A crawler's camera barrel has a forked body 85.9 mm in diameter, and this part wraps it and keeps in two sealed caps, which gas at 1.5 bar pushes outward. Forward from the body's rear end, a 20 mm cap lies on the left at 96 mm and a 32 mm cap on the right at 91 mm, a fill valve 12 mm across stands out of the top at 32 mm, guards 90 mm across begin at 116 mm, and M2 threads lie at 5, 59 and 112.5 mm, 38° above and below the left-right axis on both sides; the foremost are in the guards, which only this part holds. Between the fork's arms is a gap 52 mm wide, open from 44 mm to the front, through which the camera swings up and down; the screws that hold the body on its pressurised base lie at 5 mm and must stay out of reach until the valve is out; 120 a year.

A thin tube can do all of this at once. It is turned from 6061 tube stock to 90 mm outside, flush with the guards, and 86 mm inside, which slides over the body with 0.1 mm of play. At 116 mm long it covers the body from its rear end to the guards.

A 52 mm wide slot is milled through top and bottom from 44 mm forward, so a full ring remains at the back and two cheeks lie over the caps. The gas pushes the larger cap with 0.15 × 804 mm² = 121 N. The screws ahead of it only hold the guard, so the pair at 59 mm takes the push: 121 × 86 / 54 = 193 N, or about 122 N a screw at their 38°. Twelve M2 screws in all are countersunk into the 2 mm wall.

The valve passes through a closed 18 mm hole, not an open notch. The sleeve therefore can't slide off until the valve has been unscrewed, which vents the barrel before anyone reaches the screws beneath.

The part in CadQuery (millimetres):

```python
"""Sleeve. x points left, y up and z forward, so here REAR is up and UP is forward. The body's rear end lies at z = 30."""

from math import cos, radians, sin
import cadquery as cq

BREAK = 0.3
CLEAR = {1.6: 1.8, 2: 2.4, 2.5: 2.9, 3: 3.4, 4: 4.5, 5: 5.5, 6: 6.6}
SINK = {1.6: 3.2, 2: 4.48, 3: 6.72}  # countersunk heads
BARREL_D = 90
SLEEVE_BORE = 86
BARREL_FROM = 30
BARREL_TO = 146
SLOT_HALF = 26
SLOT_FROM = 82.5
BARREL_VALVE = 62
SLEEVE_TURNS, SLEEVE_RINGS, SLEEVE_SEAT = (38, 142, 218, 322), (35, 89, 142.5), 44.9


def round_barrel(r, turns=SLEEVE_TURNS):
    """Workplanes round the barrel, facing outward, with x along the barrel."""
    return [
        cq.Workplane(cq.Plane(
            origin=(r * cos(radians(a)), r * sin(radians(a)), 0),
            xDir=(0, 0, 1),
            normal=(cos(radians(a)), sin(radians(a)), 0),
        ))
        for a in turns
    ]


def make_sleeve():
    inner, outer = SLEEVE_BORE / 2, BARREL_D / 2
    sleeve = (
        cq.Workplane("XZ")
        .polyline([
            (inner + BREAK, BARREL_FROM),
            (outer - 0.8, BARREL_FROM),
            (outer, BARREL_FROM + 0.8),
            (outer, BARREL_TO),
            (inner, BARREL_TO),
            (inner, BARREL_FROM + BREAK),
        ])
        .close()
        .revolve(360, (0, 0), (0, 1))
    )

    slot_from, slot_to = SLOT_FROM - 8.5, BARREL_TO + 10
    slot = (
        cq.Workplane("XZ", origin=(0, 0, (slot_from + slot_to) / 2))
        .rect(2 * SLOT_HALF, slot_to - slot_from)
        .extrude(50, both=True)
        .edges("|Y")
        .fillet(3.2)
    )
    valve = cq.Workplane("XZ", origin=(0, 0, BARREL_VALVE)).circle(18 / 2).extrude(-BARREL_D)
    sleeve = sleeve.cut(slot).cut(valve)

    over = 0.2
    for seat in round_barrel(SLEEVE_SEAT + over):
        sleeve = (
            sleeve.copyWorkplane(seat)
            .pushPoints([(z, 0) for z in SLEEVE_RINGS])
            .cskHole(CLEAR[2], SINK[2] + 2 * over, 90, depth=2.2 + over)
        )
    return sleeve


result = make_sleeve()
```
